- Lever of a hand-squeezed sealant gun, pulled by four fingers. It pushes a steel drive plate forward through a cross pin.
- Datum: the pivot axis. The pivot pin, 5.8 mm, runs through a frame boss 14 mm across and 10.2 mm wide.
- The push pin, also 5.8 mm, is parallel and 12 mm above. The plate's foot, 9.6 mm wide, hangs just ahead of it.
- The swing is 38.5°, starting with the push pin 19° behind vertical. It ends against the handle, whose front edge runs from 7 mm behind and 17 mm below the pivot to 33 mm behind and 135 mm below. The handle's web is 6.5 mm thick.
- Peak loads: 300 N of squeeze about 140 mm from the pivot, 3,000 N on the push pin, 3,300 N on the pivot.
- The boss carries powder coat, 0.06 to 0.12 mm a face.
- Used outdoors; 50,000 a year.

The trigger has to straddle the boss and fit the fingers, so I make it a channel die-cast in A380. It parts in its middle plane, and a slide from the rear forms the channel.

The cheeks are 6 mm thick at the pins, where 3,300 N bears at 1,650 / (6 × 5.8) = 47 MPa. The hole edges will peak well above that and need a test. Lower down, the cheeks thin to a little over 3 mm.

The channel is 11.6 mm wide at the pins, which makes the trigger 23.6 mm wide. Its draft of 2 degrees cuts the play beside the boss from 1.4 to about 0.9 mm. Powder coat on four faces takes up to 0.48 mm of that, so it still swings freely.

The front is rounded, with three ridges between the fingers. Both cheeks are reamed to 6 mm in one pass, to keep the pins square.

The model, in FreeCAD:

```python
"""Trigger."""

from math import atan2, pi, radians, sin, tan

import FreeCAD as App
import Part
from FreeCAD import Vector

DRAFT, CAST_R = 2, 0.8
PIN_SPACING = 12
TRIGGER_W, TRIGGER_WALL, FINGER_ROUND = 23.6, 3, 8
HEAD_WALL, WALL_BLEND = 6, (-10, -45)  # the cheeks thicken toward the pins
TRIGGER_SIDE = [(-31, -31.5, 2), (-23.5, -27, 20), (-9, -6, 30), (-5.5, 20, 6), (10, 14, 9), (11.5, -5.5, 30), (-7, -40, 50), (-7, -116, 30),
                (-21, -134, 20), (-31, -136)]
CHANNEL_SIDE = [(-35, 22), (-35, -14), (-11.5, -15.5), (-21, -29, 20), (-35, -39), (-35, -121.5), (20, -124.5), (20, 22)]
FINGER_LINE = [(-33, -24), (-32.5, -32.5), (-29, -38), (-23, -45), (-22.5, -50.5), (-26.5, -60), (-22.5, -68), (-21, -76), (-24.5, -85.5),
               (-21, -97), (-24, -105), (-20, -116), (-22.5, -126.5), (-29, -136), (-32, -140)]
PIN_HOLE = 6
Z = Vector(0, 0, 1)


def outline(corners, inset=0, height=0):
    """A closed wire through counterclockwise corners (u, v), rounded where a radius follows, then moved inward by inset."""
    points = [Vector(c[0], c[1], height) for c in corners]
    turns = []  # where each corner begins and ends, and its arc
    for i, (corner, point) in enumerate(zip(corners, points)):
        back = (points[i - 1] - point).normalize()
        ahead = (points[(i + 1) % len(points)] - point).normalize()
        half = back.getAngle(ahead) / 2
        middle = (back + ahead).normalize()
        if len(corner) == 2:
            tip = point + middle * (inset / sin(half))
            turns.append((tip, tip, None))
            continue
        radius = corner[2]
        centre = point + middle * (radius / sin(half))
        start = point + back * (radius / tan(half)) - centre
        end = point + ahead * (radius / tan(half)) - centre
        angles = [atan2(start.y, start.x), atan2(end.y, end.x)]
        if ahead.cross(back).z > 0:
            new_radius = radius - inset
        else:
            new_radius = radius + inset
            angles.reverse()
        arc = Part.ArcOfCircle(Part.Circle(centre, Z, new_radius), *angles).toShape()
        scale = new_radius / radius
        turns.append((centre + start * scale, centre + end * scale, arc))
    edges = []
    for i, (start, end, arc) in enumerate(turns):
        edges.append(Part.LineSegment(turns[i - 1][1], start).toShape())
        if arc:
            edges.append(arc)
    return Part.Wire(edges)


def drafted(corners, height):
    """An extrusion from the parting, with draft all round."""
    top = outline(corners, height * tan(radians(DRAFT)), height)
    return Part.makeLoft([outline(corners), top], True, True)


def finger_grooves(wall=0):
    """What lies ahead of the trigger's round, grooved front, or ahead of a face one wall behind it."""
    start = Vector(*FINGER_LINE[0], 0)
    half_width = TRIGGER_W / 2 + 0.3 - wall
    centre = start + Vector(FINGER_ROUND, 0, 0)
    front = Part.Ellipse(centre + Vector(0, 0, half_width), start + Vector(wall, 0, 0), centre)
    border = Part.makePolygon([start + Vector(x, 0, z) for x, z in (
        (FINGER_ROUND, -half_width),
        (FINGER_ROUND, -TRIGGER_W),
        (FINGER_ROUND - 2 * TRIGGER_W, -TRIGGER_W),
        (FINGER_ROUND - 2 * TRIGGER_W, TRIGGER_W),
        (FINGER_ROUND, TRIGGER_W),
        (FINGER_ROUND, half_width),
    )])
    section = Part.Wire(border.Edges + [front.toShape(0, pi)])
    path = Part.BSplineCurve()
    path.interpolate([Vector(x, y, 0) for x, y in FINGER_LINE])
    # the section keeps its direction all along the path
    sweep = Part.BRepOffsetAPI.MakePipeShell(Part.Wire([path.toShape()]))
    sweep.setTrihedronMode(start, Vector(0, -1, 0))
    sweep.add(section)
    sweep.build()
    sweep.makeSolid()
    return sweep.shape()


def make_trigger_blank():
    half = drafted(TRIGGER_SIDE[::-1], TRIGGER_W / 2)
    top = max(half.Faces, key=lambda face: face.CenterOfMass.z)
    half = half.makeFillet(CAST_R, top.Edges)
    blank = half.fuse(half.mirror(Vector(0, 0, 0), Z)).removeSplitter()
    return blank.cut(finger_grooves())


def make_trigger_channel():
    """The room between the cheeks, open to the rear and, astride the frame, to the front."""
    rear = App.Placement(Vector(25, 0, 0), App.Rotation(Vector(0, 1, 0), Vector(0, 0, -1), Vector(-1, 0, 0), "ZXY"))
    head, grip = [TRIGGER_W / 2 - wall + rear.Base.x * tan(radians(DRAFT)) for wall in (HEAD_WALL, TRIGGER_WALL)]
    side = [(30, head), (WALL_BLEND[0], head, 20), (WALL_BLEND[1], grip, 20), (-130, grip)]
    room = drafted(side + [(up, -half, *radius) for up, half, *radius in reversed(side)], 65)
    room.Placement = rear
    channel = Part.Face(outline(CHANNEL_SIDE, height=-TRIGGER_W)).extrude(Z * (2 * TRIGGER_W)).common(room)
    edges = [e for e in channel.Edges if e.tangentAt(e.FirstParameter).cross(Z).Length > 1e-5]
    return channel.makeFillet(CAST_R, edges).cut(finger_grooves(TRIGGER_WALL))


pin_holes = [
    Part.makeCylinder(PIN_HOLE / 2, 2 * TRIGGER_W, Vector(0, y, -TRIGGER_W))
    for y in (0, PIN_SPACING)
]

result = make_trigger_blank().cut(make_trigger_channel()).cut(pin_holes).removeSplitter()
Part.show(result)
```
